A round, lit sign hangs on the front of a kiosk's crown, about two metres up. This piece is its side wall, which joins the back to the shining face.

- Datum: the rear of the back disc. The disc is steel, 304.8 mm across and 1.5 mm thick, and sits inside the wall.
- The face is a 3 mm acrylic disc of 304.8 mm, also inside the wall. Its front lies 40 mm from the datum, level with the wall's edge.
- A flat lamp, 150 mm across, ends 6.5 mm from the datum. No light may escape sideways.
- The sign may be 320 mm across at most.
- Indoors, black; it bears only the face's weight.
- 200 a year.

At one sign per kiosk, a spun or pressed housing would need a tool of its own. A strip needs none: 1.5 mm cold-rolled steel, 40 mm wide and about π × 306.5 = 963 mm long, is cut by laser, rolled to a ring, butt-welded along its seam so that no light gets out there, welded to the back and powder coated.

The ring is 305 mm inside and 308 mm outside. Bare, it leaves both discs 0.1 mm of room all round. At the back that is small enough to weld, and the disc also pulls the rolled ring round. At a face of 304.8 mm it is too little: the powder coat takes 0.06 to 0.1 mm of it, and over 20 K of warming the acrylic outgrows the steel by 304.8 × 58 × 10⁻⁶ × 20 = 0.35 mm across, where even the bare ring has only 0.2 mm to give. Such a face would jam or bow. A wider ring would spoil the fit at the back, so the face's designer is asked to cut the face to 303 mm instead. Inside the coat that leaves about 0.9 mm all round, of which the warming takes 0.18 mm. The gap is filled with black elastic glue, which lets the face grow and shows no light. Small wedges in the gap hold the face central and level until the glue between them has set; then they come out, and their places are filled too.

The wall is plain, with no flange at the front, so the face runs right out to the edge. Its 40 mm depth leaves about 30 mm between lamp and face, in which the light can spread, though the edge stays dimmer than the middle.

CAD program (build123d, mm):

```python
"""Round sign rim."""

from build123d import *

SKIN = 1.5
ROUND_SIGN_D = 308
ROUND_SIGN_T = 40


def outline(points):
    """A sketch through (u, v) corners; a third number rounds that corner."""
    with BuildSketch() as sketch:
        with BuildLine():
            Polyline(*[p[:2] for p in points], close=True)
        make_face()
        for corner in points:
            if len(corner) > 2 and corner[2]:
                fillet(sketch.vertices().sort_by_distance(corner[:2])[0], corner[2])
    return sketch.sketch


def oblong(u0, u1, v0, v1, radius=0):
    return [(u0, v0, radius), (u1, v0, radius), (u1, v1, radius), (u0, v1, radius)]


def ring(d, bore, z0, z1, mode=Mode.ADD):
    turned(oblong(bore / 2, d / 2, z0, z1), mode)


def turned(points, mode=Mode.ADD):
    """Revolves a profile of (radius, z) corners about z."""
    revolve(Plane.XZ * outline(points), Axis.Z, mode=mode)


with BuildPart() as rim:
    ring(ROUND_SIGN_D, ROUND_SIGN_D - 2 * SKIN, 0, ROUND_SIGN_T)

result = rim.part
```
